One part serves as left and right lifting cylinder of a slit valve: 1,000 a year. From the middle of its top face:

- Base plate: M6 at ±22 across, ±43 deep; 6 mm dowels at (−23, −20), (23, 20).
- Rail and side plate, 62 mm apart: M6 at ±31.5 deep, 10 and 88 down; rail dowels ±31.5, 26 down.
- Roller stud, M10 × 1, 23 long, the first 11 a plain 10 mm shank: 35 forward, 144 down.
- Piston for 50 mm bore, 31 long, stroke 84; below it a 51.92 mm cap, 28 long, on a 53 mm circlip.
- Air tubes, 9.92 mm with O-rings, enter 6 mm from below: 40 forward lifts, 40 back lowers.

Covers stand 100 mm apart; the yoke reaches 169 down. Air is 0.66 MPa. The rail takes 6.05 kN backward at its dowels, the stud 3.45 kN forward, for a million cycles.

This cylinder is also the bracket for rail and roller, so it is a solid block, 62 × 100 × 167 mm. The loads tip it with 3.45 × 144 − 6.05 × 26 = 340 N·m. The top screws, 86 mm apart front to back, hold that with about 2 kN each.

Both flanks have the same holes, so one shape fits left and right, and the outer set holds the side plate.

The 100 mm depth leaves metal in front of and behind the bore for two straight 4.2 mm ducts. Each meets a cross hole drilled from outside and closed by an M5 plug. At the lower port the bore widens to 51 mm, so the piston's ring passes the hole's edge uncut on assembly. The same relief at the closed end gives the hone room to run out. Bores that receive O-rings have 30° lead-ins.

The block is milled from 6061-T6, free of casting pores, and gun drilled. The bore is honed, hard anodised against a million cycles of wear, and polished.

CAD program (CadQuery, mm):

```python
"""Cylinder. Both flanks have the holes for rail and roller, so one shape serves left and right; the outer ones hold the side plate.
The origin is the middle of the bottom face, with z up and the front at -Y; the brief's datum, the top face, is at z = 167."""

from math import radians, tan
import cadquery as cq

PITCH = {3: 0.5, 4: 0.7, 5: 0.8, 6: 1, 8: 1.25, 10: 1.5, 12: 1.25}
TAP_DEPTH = {3: 7, 5: 10, 6: 16, 8: 16, 10: 19, 12: 21}
DOWEL_PRESS = 5.97
DOWEL_HOLE = 12
LEAD_IN, LEAD_ANGLE = 0.5, 30  # where an O-ring enters a bore
LEAD_H = LEAD_IN / tan(radians(LEAD_ANGLE))
BOX_H = 302
BOX_D = 104
COVER_T = 2
INNER_Y = BOX_D / 2 - COVER_T
LIFT, CLAMP = 66, 18
STROKE = LIFT + CLAMP
PIVOT_Z, TAIL = 210, 118
STUD_D = 10
STUD_L = 23
STUD_PITCH = 1
BACKUP_Y, BACKUP_Z, BACKUP_TAP = -35, PIVOT_Z + LIFT - TAIL, STUD_L + 1.5  # a roller on each cylinder takes the cam's thrust off the rod
RAIL_STOP = PIVOT_Z + LIFT - BOX_H
RAIL_SCREWS = [(y, z) for y in (-31.5, 31.5) for z in (-10, -88)]  # from the base plate
RAIL_DOWELS = [(-31.5, RAIL_STOP), (31.5, RAIL_STOP)]
CYL_W, CYL_D, CYL_L, BORE, CAP_BORE = 62, 2 * INNER_Y, 167, 50, 52
CYL_Z = BOX_H - CYL_L
CYL_SCREWS, CYL_DOWELS = [(x, y) for x in (-22, 22) for y in (-43, 43)], [(-23, -20), (23, 20)]
CIRCLIP_BORE, CIRCLIP_GROOVE, CIRCLIP_T = 53, (56, 4.5, 2.15), 2  # DIN 472, 53 x 2
CAP_L = 28
CAP_Z = CIRCLIP_GROOVE[1] + CIRCLIP_T
CAP_STEP, PORT_RELIEF_D, PORT_RELIEF = CAP_Z + CAP_L + 0.1, 51, 5.5
BORE_STEPS = [(CAP_BORE, CIRCLIP_GROOVE[1] + CIRCLIP_GROOVE[2]), (BORE, CAP_STEP + PORT_RELIEF)]  # no ring is squeezed before it has passed groove and port
PISTON_L = 29
HUB_H = 2
BUMPER_T = 3
PISTON_Z = CAP_Z + CAP_L + BUMPER_T - HUB_H
BORE_DEPTH = PISTON_Z + PISTON_L - HUB_H + BUMPER_T + STROKE
HONE_RELIEF = (PORT_RELIEF_D, BORE_DEPTH - PORT_RELIEF, PORT_RELIEF)
AIR_Y = 40
DUCT_D = 4.2
PLUG_SEAT, PLUG_TAP = (9, 4), 6
PORTS = [(-1, CAP_Z + CAP_L + 3), (1, BORE_DEPTH - 2.5)]  # side and height in a cylinder
SOCKET_D = 10
SOCKET_H = 6


def sink(body, face, points, d, depth, side=1):
    """Round holes in a face; side is 1 where the workplane's normal points out of the metal, -1 where it points in."""
    return body.cut(face.pushPoints(points).circle(d / 2).extrude(-side * depth))


def tap(body, face, points, size, depth=0, side=1):
    depth = depth or TAP_DEPTH[size]
    body = sink(body, face, points, size, depth, side)
    return sink(body, face, points, size - PITCH[size], depth + 3 * PITCH[size], side)


def ream(body, face, points, d, depth, side=1):
    body = sink(body, face, points, d, depth, side)
    return sink(body, face, points, round(d - 0.2, 1), depth + 1, side)


groove_d, groove_z, groove_w = CIRCLIP_GROOVE
(cap_d, cap_z), (bore_d, bore_z) = BORE_STEPS
relief_d, relief_z, relief_w = HONE_RELIEF
bore = (
    cq.Workplane("XZ")
    .polyline([
        (0, 0),
        (CIRCLIP_BORE / 2, 0),
        (CIRCLIP_BORE / 2, groove_z),
        (groove_d / 2, groove_z),
        (groove_d / 2, groove_z + groove_w),
        (cap_d / 2 + LEAD_IN, cap_z),
        (cap_d / 2, cap_z + LEAD_H),
        (cap_d / 2, CAP_STEP),
        (PORT_RELIEF_D / 2, CAP_STEP),
        (bore_d / 2 + LEAD_IN, bore_z),
        (bore_d / 2, bore_z + LEAD_H),
        (bore_d / 2, relief_z),
        (relief_d / 2, relief_z),
        (relief_d / 2, relief_z + relief_w),
        (0, BORE_DEPTH),
    ])
    .close()
    .revolve(360, (0, 0, 0), (0, 1, 0))
)

body = cq.Workplane("XY").box(CYL_W, CYL_D, CYL_L, centered=(True, True, False)).cut(bore)

top = cq.Workplane("XY", origin=(0, 0, CYL_L))
body = tap(body, top, CYL_SCREWS, 6)
body = ream(body, top, CYL_DOWELS, DOWEL_PRESS, DOWEL_HOLE)

for side, height in PORTS:
    foot, inlet = cq.Workplane("XY"), [(0, side * AIR_Y)]
    body = sink(body, foot, inlet, SOCKET_D, SOCKET_H, -1)
    body = body.cut(
        cq.Workplane(obj=cq.Solid.makeCone(SOCKET_D / 2 + LEAD_IN, SOCKET_D / 2, LEAD_H, pnt=cq.Vector(0, side * AIR_Y, 0)))
    )
    body = sink(body, foot, inlet, DUCT_D, height + DUCT_D, -1)

    cross, port = cq.Workplane("XZ", origin=(0, side * CYL_D / 2, 0)), [(0, height)]
    body = sink(body, cross, port, DUCT_D, CYL_D / 2, -side)
    body = sink(body, cross, port, *PLUG_SEAT, -side)
    body = tap(body, cross, port, 5, PLUG_SEAT[1] + PLUG_TAP, -side)

    flank = cq.Workplane("YZ", origin=(side * CYL_W / 2, 0, CYL_L))
    body = tap(body, flank, RAIL_SCREWS, 6, side=side)
    body = ream(body, flank, RAIL_DOWELS, DOWEL_PRESS, DOWEL_HOLE, side)

    roller, stud = cq.Workplane("YZ", origin=(side * CYL_W / 2, 0, 0)), [(BACKUP_Y, BACKUP_Z - CYL_Z)]
    body = sink(body, roller, stud, STUD_D, BACKUP_TAP, side)  # plain 10 mm for the shank's 11 mm, tapped M10 x 1 only beyond
    body = sink(body, roller, stud, STUD_D - STUD_PITCH, BACKUP_TAP + 3 * STUD_PITCH, side)

result = body
```
